A robot arm turns on this foot, which joins its first reducer to a steel stand. Positions x/y/z in mm from the turning axis at the stand's top; the rear is −x.
- Reducer at z 215: pilot 180, 18 M16 on radius 150, driven from below.
- Stand: eight M24 on radius 375, in pairs ±10.5° about each diagonal; pins 20 on radius 385 at 45° and 225°.
- Four lifting brackets on z 28: M16 at ±142/±338 and ±142/±382.
- Stop rod 32 × 305 along y at x −319, z 250. Its slider reaches 39 below the rod's axis, 51 from it toward the turning axis and, with buffers, 107 either side.
- Connector box behind: M8 at −354/±136/62 and at −330 and −304/±128/288. Cables pass from it to the centre.
- Under the top: M10 clamp at −240/0, M6 earth screw at −300/−95.
- Mastering gauge, which finds the axis's zero: pins 6 along y, at 0/−206/205 in this part and 0/−205/233 in the reducer.

Loads: 13 kN m tilting, 12 kN m turning. Wet dust. 100 a year.

The load comes down on a ring of 150 mm radius and leaves through bolts at 375 mm, so the body is a cone between the two, with walls of 17 to 19 mm. Ductile iron, sand cast on one core, gives cone, foot and rear tower in one piece.

- Tilting pulls on a bolt with 13 kN m / (4 × 0.375 m) = 8.7 kN, light work for an M24. The foot is 28 mm thick and spot-faced under the washers.
- Turning puts 12 kN m / 0.15 m / 18 = 4.4 kN on each reducer screw. The top is 30 mm thick and spot-faced from below. The cable tunnel's roof lies 3 mm above these seats, so it ends at x −170: run in to x −150, it would take half the seat of the screw at −150/0, and an edge of the two beside it.
- A tunnel about 240 mm wide leads the cables in from the rear. Two posts above it hold the stop rod's ends and leave the slider free between them. It clears the deck below it by only 1 mm, too little over a cast face, so the deck is cast 3 mm high and milled to z 210 between the posts and on to x −260, past the slider's inner end at x −268. The cutter takes up to 1.5 mm off the posts' inner faces at their feet.
- The connector box bears on two milled pads and the posts' milled tops, so the tower's sides can stay as cast.
- A flat milled into the cone lets the drill for the 6 mm zero hole start square.

The model, in CadQuery:

```python
"""Base."""

import math
import cadquery as cq

DRAFT_ANGLE = 1.5
DRAFT = math.tan(math.radians(DRAFT_ANGLE))
PITCH = {3: 0.5, 4: 0.7, 5: 0.8, 6: 1, 8: 1.25, 10: 1.5, 12: 1.75, 14: 1.5, 16: 2, 18: 1.5, 20: 2.5, 24: 3, 30: 2}  # coarse, but for M14, M18 and M30


class Holes:
    def __init__(self, face, spots, d, depth, kind="plain", seat=None):
        self.face, self.spots, self.d, self.depth, self.kind, self.seat = face, spots, d, depth, kind, seat


def facing(way, x=0, y=0, z=0):
    """The plane through a point with its normal along an axis, such as "-y"."""
    normal = tuple((1 if way[0] == "+" else -1) * (axis == way[1]) for axis in "xyz")
    return cq.Plane(origin=(x, y, z), xDir=(0, 1, 0) if way[1] == "x" else (1, 0, 0), normal=normal)


def polar(r, angle, x=0, y=0):
    return x + r * math.cos(math.radians(angle)), y + r * math.sin(math.radians(angle))


def radial(r, angle, z):
    """The plane that looks outward from a rim about the z axis."""
    return cq.Plane(origin=(*polar(r, angle), z), xDir=(*polar(1, angle + 90), 0), normal=(*polar(1, angle), 0))


def ring(r, count, start=0):
    return [polar(r, start + 360 * k / count) for k in range(count)]


def groups(r, middles, count, step):
    return [polar(r, middle + step * (k - (count - 1) / 2)) for middle in middles for k in range(count)]


def corners(x, y):
    return [(x, y), (-x, y), (-x, -y), (x, -y)]


def outline(*points):
    """A sketch through (x, y) or (x, y, corner radius)."""
    sketch = cq.Sketch().polygon([p[:2] for p in (*points, points[0])])
    for x, y, radius in [p for p in points if len(p) == 3]:
        sketch = sketch.reset().vertices(cq.selectors.NearestToPointSelector((x, y, 0))).fillet(radius)
    return sketch.reset()


def panel(x0, x1, y0, y1, radius=0):
    return outline(*[(x, y, radius) if radius else (x, y) for x, y in ((x0, y0), (x1, y0), (x1, y1), (x0, y1))])


def tapered(levels):
    """A drafted body through (height, sketch) levels."""
    sections = [sketch.moved(cq.Location((0, 0, z))) for z, sketch in levels]
    return cq.Workplane("XY").placeSketch(*sections).loft(ruled=True)


def turned(*profile):
    """Revolves (radius, height) or (radius, height, corner radius) about the z axis."""
    return cq.Workplane("XZ").placeSketch(outline(*profile)).revolve(360, (0, 0, 0), (0, 1, 0))


def rod(d, length, face, spots):
    return cq.Workplane(face).pushPoints(spots).circle(d / 2).extrude(length)


def drill(body, *rows):
    for row in rows:
        if row.seat:
            body = body.cut(rod(row.seat[0], row.seat[1], row.face, row.spots))
        body = body.cut(rod(row.d, -row.depth, row.face, row.spots))
        if row.kind == "blind":
            body = body.cut(rod(tap_drill(row.d), -row.depth - 3 * PITCH[row.d], row.face, row.spots))
        if row.kind == "dowel":
            tip = cq.Solid.makeCone(0, row.d / 2, 0.3 * row.d, cq.Vector(0, 0, -row.depth - 0.3 * row.d))
            body = body.cut(cq.Workplane(row.face).pushPoints(row.spots).eachpoint(lambda loc: tip.moved(loc), True))
    return body


def zero_hole(face, depth=8):
    """Each axis has one on either side of its joint: it stands at its zero when the mastering gauge's two pins enter both."""
    return Holes(face, [(0, 0)], 6, depth, "dowel")


def tap_drill(d):
    return round(d - PITCH[d], 1)


BASE_H, BASE_DECK, FOOT_T = 215, 30, 28
CONE_FOOT_R, CONE_TOP_R = 328, 205
FOOT_PAD = [(92, 280), (92, 408, 15), (205, 398, 40), (320, 290, 90), (392, 165, 30), (372, 112, 15), (280, 112)]
ANCHORS = groups(375, (45, 135, 225, 315), 2, 21)
TOWER_X, TOWER_HALF, TOWER_DECK, TOWER_H = -350, 156, 210, 288
DECK_STOCK, DECK_END = 3, -260  # the deck is cast this much higher, and milled down under the stop slider as far in as this x
STOP_X, STOP_Z, STOP_HALF, STOP_BORE = -319, 250, 110, 32
A1_CARRIER = ring(150, 18)
A1_PILOT, BASE_PINS = 180, ring(385, 2, 45)
FORK_BOLTS = [(142, 338), (142, 382)]
BOX_SEAT, BOX_PAD_Y, BOX_PAD_H = facing("-x", TOWER_X - 4), 136, 76  # the connector box lies on two milled pads and the milled tops of the posts
ZERO_FLAT = radial(CONE_TOP_R + 1, -90, BASE_H - 10)  # milled into the cone, so that the zero hole's drill starts square
ZERO_FLAT_HALF, ZERO_FLAT_R = 8, 9
BASE_HOLES = {
    "anchors": Holes(facing("+z", z=FOOT_T - 2), ANCHORS, 26, FOOT_T - 2, seat=(48, 12)),
    "carrier": Holes(facing("-z", z=BASE_H - BASE_DECK + 2), A1_CARRIER, 17.5, BASE_DECK - 2, seat=(28, 4)),
    "forks": Holes(facing("+z", z=FOOT_T), [c for spot in FORK_BOLTS for c in corners(*spot)], 16, FOOT_T, "through"),
    "stop rod left": Holes(facing("+y", STOP_X, TOWER_HALF + 1, STOP_Z), [(0, 0)], STOP_BORE, 52),
    "stop rod right": Holes(facing("-y", STOP_X, -TOWER_HALF - 1, STOP_Z), [(0, 0)], STOP_BORE, 52),
    "stop cover": Holes(facing("+z", STOP_X, 0, TOWER_H), [(x + 2, y) for x, y in corners(13, 128)], 8, 14, "blind"),
    "box": Holes(BOX_SEAT, [(y, 14 - BOX_PAD_H) for y in (BOX_PAD_Y, -BOX_PAD_Y)], 8, 14, "blind"),
    "earth": Holes(facing("-z", -300, -95, BASE_H - BASE_DECK + 5), [(0, 0)], 6, 13, "blind"),
    "pins": Holes(facing("+z", z=FOOT_T), BASE_PINS, 20.1, FOOT_T, "reamed"),
    "zero": zero_hole(ZERO_FLAT),
    "clamp": Holes(facing("-z", -240, 0, BASE_H - BASE_DECK + 5), [(0, 0)], 10, 20 + DECK_STOCK, "through"),
}


def base_outside():
    base = turned((0, 0), (350, 0), (349, FOOT_T - 8, 4), (CONE_FOOT_R + 5, FOOT_T - 8, 12), (CONE_TOP_R + 3, BASE_H - 6, 5),
                  (CONE_TOP_R + 3 - 6 * DRAFT, BASE_H), (0, BASE_H))
    for sx, sy in corners(1, 1):
        pad = outline(*[(sx * p[0], sy * p[1], *p[2:]) for p in FOOT_PAD[:: sx * sy * -1]])
        base = base.union(cq.Workplane("XY", origin=(0, 0, FOOT_T)).placeSketch(pad).extrude(-FOOT_T, taper=-DRAFT_ANGLE))
    tower = lambda z: panel(TOWER_X + z * DRAFT, -100, -TOWER_HALF + z * DRAFT, TOWER_HALF - z * DRAFT, 8)
    base = base.union(tapered([(z, tower(z)) for z in (0, TOWER_DECK + DECK_STOCK)]))
    for side in (1, -1):
        post = lambda z: panel(TOWER_X + 1 + z * DRAFT, -284 - z * DRAFT, side * (STOP_HALF - 7 + z * DRAFT), side * (TOWER_HALF - 4 - z * DRAFT), 8)
        base = base.union(tapered([(z, post(z)) for z in (TOWER_DECK - 5, TOWER_H)]))
        pad = lambda half: panel(BOX_SEAT.origin.x, TOWER_X + 10, side * BOX_PAD_Y - half, side * BOX_PAD_Y + half)
        base = base.union(tapered([(FOOT_T - 4, pad(12)), (BOX_PAD_H, pad(10))]))
    return base


def base_room():
    top = BASE_H - BASE_DECK
    room = turned((0, -40), (CONE_FOOT_R - 24, -40), (CONE_FOOT_R - 22, -4), (CONE_FOOT_R - 23, FOOT_T), (CONE_TOP_R - 2, top, 15),
                  (A1_PILOT / 2 - 3, top), (A1_PILOT / 2 - 5, BASE_H + 40), (0, BASE_H + 40))
    tunnel = lambda z: panel(TOWER_X - 40 + abs(z + 4) * DRAFT, -170, -122 + abs(z + 4) * DRAFT, 122 - abs(z + 4) * DRAFT, 10)
    return room.union(tapered([(z, tunnel(z)) for z in (-40, -4, top + 5)]))  # the cables' way from the connector box; its roof ends clear of the reducer screws' seats


base = base_outside().cut(base_room())
base = base.cut(rod(A1_PILOT, -BASE_DECK - 1, facing("+z", z=BASE_H), [(0, 0)]))
base = base.cut(
    cq.Workplane("XY", origin=(0, 0, TOWER_DECK))
    .placeSketch(panel(TOWER_X - 20, DECK_END, -STOP_HALF, STOP_HALF, 12))
    .extrude(TOWER_H - TOWER_DECK)
)  # milled from above, between the posts
_, y, z = ZERO_FLAT.origin.toTuple()
base = base.cut(
    cq.Workplane("XY", origin=(0, y - ZERO_FLAT_R, z - ZERO_FLAT_HALF))
    .slot2D(2 * (ZERO_FLAT_HALF + ZERO_FLAT_R), 2 * ZERO_FLAT_R)
    .extrude(BASE_H - z + ZERO_FLAT_HALF)
)
result = drill(base, *BASE_HOLES.values())
```
